A cover closes each long side of a driving robot's base, between two end covers that wrap round to 350.25 mm either way from mid-length and run from 38 to 262 above the floor. Its back lies on the edges of steel plates with M4 threads, at height 92, 334 either way, and at height 253, in the middle and 300 either way; a rubber strip from 38 to 86 is bonded to its outside, and a laser scanner looks out from 265 upward. Hands touch its edges, it is too large for our tumbler, and we need 120 a year.

A flat sheet is enough here: five screws hold it against the plates, so it needs no folds. It is DC01, 1.5 mm thick, cut by laser and coated.

At 699.5 long it leaves a gap of 0.5 at each end cover. It runs from 38 to 262, in line with them and below the scanner's view. The holes are 4.5 for M4. The lower ones lie 6 mm above the rubber strip, so a button head of 7.6 clears it by 2.2.

As the sheet can't be tumbled, its outline is broken by 0.3 on both sides with a brush at the bench, before coating. The round holes stay square-edged under their screw heads.

CAD program (FreeCAD, mm):

```python
"""Side skirt."""

import FreeCAD as App
import Part
from FreeCAD import Vector

HALF_W = 325
SKIN = 1.5
EDGE_BREAK = 0.3  # on the cut edges that a hand meets, where a piece is too large to be tumbled
SEAM_Y, SEAM_GAP = 350, 0.5  # the end panels wrap round to here
SKIRT_Z = (38, 262)
PLATE = 8
TOP_Z = 248
TOP_T = 10
CASTER_HIGH = 88
CLEARANCE = {2: 2.4, 3: 3.4, 4: 4.5, 5: 5.5, 6: 6.6, 8: 9, 10: 11}


def break_edges(sheet, t, size):
    """Chamfers a sheet's outline and openings on both sides. Round holes, which screws and fittings cover, stay square; size 0 leaves the blank as it is cut."""
    sides = [face for face in sheet.Faces if all(abs(edge.Length - t) > 1e-3 for edge in face.Edges)]
    rims = [edge for face in sides for edge in face.Edges]
    if size:
        return sheet.makeChamfer(size, [edge for edge in rims if not edge.isClosed() or edge.Curve.Radius > 20])
    return sheet


SIDES = (-1, 1)

SHELF_LINE, TOP_LINE = CASTER_HIGH + PLATE / 2, TOP_Z + TOP_T / 2
SIDE_SKIRT_SCREWS = [(side * (SEAM_Y - 16), SHELF_LINE) for side in SIDES] + [(y, TOP_LINE) for y in (50 - SEAM_Y, 0, SEAM_Y - 50)]


def side_sheet(heights, screws):
    low, high = heights
    sheet = Part.makeBox(SKIN, 2 * SEAM_Y - SEAM_GAP, high - low, Vector(HALF_W - SKIN, SEAM_GAP / 2 - SEAM_Y, low))
    holes = [Part.makeCylinder(CLEARANCE[4] / 2, SKIN, Vector(HALF_W - SKIN, y, z), Vector(1, 0, 0)) for y, z in screws]
    return sheet.cut(holes)


skirt = side_sheet(SKIRT_Z, SIDE_SKIRT_SCREWS)
skirt = break_edges(skirt, SKIN, EDGE_BREAK)

result = skirt
Part.show(result)
```
